The outer ring of this wheel bearing is pressed into a rotating hub, and twelve tapered rollers, 7.0 mm across at the large end and 6.4 mm at the small, run inside it.

Use the back face, which seats on the hub's shoulder, as datum. The hub bore is 42 mm N7, and the shoulder's root fillet is up to 1 mm. The bearing standard sets the ring's width at 11 mm and its raceway at 10.76° half-angle, 33.27 mm in diameter at the datum and opening away from it. Rollers touch the raceway from 2.7 to 10.4 mm from the datum.

The inner half of the bearing is put in from the open end and must come out again freely. One roller can press outward with 6.6 kN in a kerb strike, and the hub may stay at 100 °C for hours. Yearly need: 200,000.

Since the inner half must lift out, the raceway is a plain cone with no rib at either end. What remains to choose is the steel, the route and the edges.

A 6.6 kN roller on a 7.8 mm line presses at about 2.7 GPa, so the ring is 100Cr6 hardened to 61 HRC. Starting from a forged ring avoids boring out a solid 42 mm bar. It is turned from both ends, hardened, then ground on faces, outside and raceway, because hardening moves it.

The outer back corner has a 1.4 mm radius. That clears the shoulder's 1 mm fillet and leads the ring into the hub. The front corner is rounded to 0.5 mm.

Inside, a chamfer 0.7 mm deep joins the raceway to the back face, and the wide mouth has a 0.3 mm radius. Both stay outside the stretch from 2.7 to 10.4 mm, so the rollers have unbroken raceway along their whole contact.

The model, in CadQuery:

```python
"""Cup, standing on its wide mouth at z = 0; the back face, which is the datum, is on top at z = 11."""

import cadquery as cq
from math import radians, tan

OUTSIDE = 42  # presses into an N7 hub
WIDTH = 14.25  # of the whole bearing, from the inner ring's foot to the cup's back face
CUP_WIDTH = 11
CUP_ANGLE = 10.76
CUP_SMALL_D = 33.27
CHAMFER_R, CHAMFER_Z = 0.6, 0.7  # between raceway and back face
EDGE_R = 0.3  # at the wide mouth
CUP_BACK_R = 1.4
CUP_FRONT_R = 0.5
APEX = WIDTH + CUP_SMALL_D / 2 / tan(radians(CUP_ANGLE))
CUP_SEAT = WIDTH - CUP_WIDTH


def radius_at(angle, z):
    """Radius, at height z above the inner ring's foot, of the cone with that half-angle about the apex."""
    return (APEX - z) * tan(radians(angle))


THROAT = radius_at(CUP_ANGLE, WIDTH - CHAMFER_Z)

outer, mouth = OUTSIDE / 2, (radius_at(CUP_ANGLE, CUP_SEAT), 0)
cup = (
    cq.Workplane("XZ")
    .polyline([
        mouth,
        (outer, 0),
        (outer, CUP_WIDTH),
        (THROAT + CHAMFER_R, CUP_WIDTH),
        (THROAT, CUP_WIDTH - CHAMFER_Z),
    ])
    .close()
    .revolve(360, (0, 0, 0), (0, 1, 0))
)
cup = cup.faces(">Z").edges(cq.selectors.RadiusNthSelector(-1)).fillet(CUP_BACK_R)
cup = cup.faces("<Z").edges(cq.selectors.RadiusNthSelector(-1)).fillet(CUP_FRONT_R)
cup = cup.faces("<Z").edges(cq.selectors.RadiusNthSelector(0)).fillet(EDGE_R)

result = cup
```
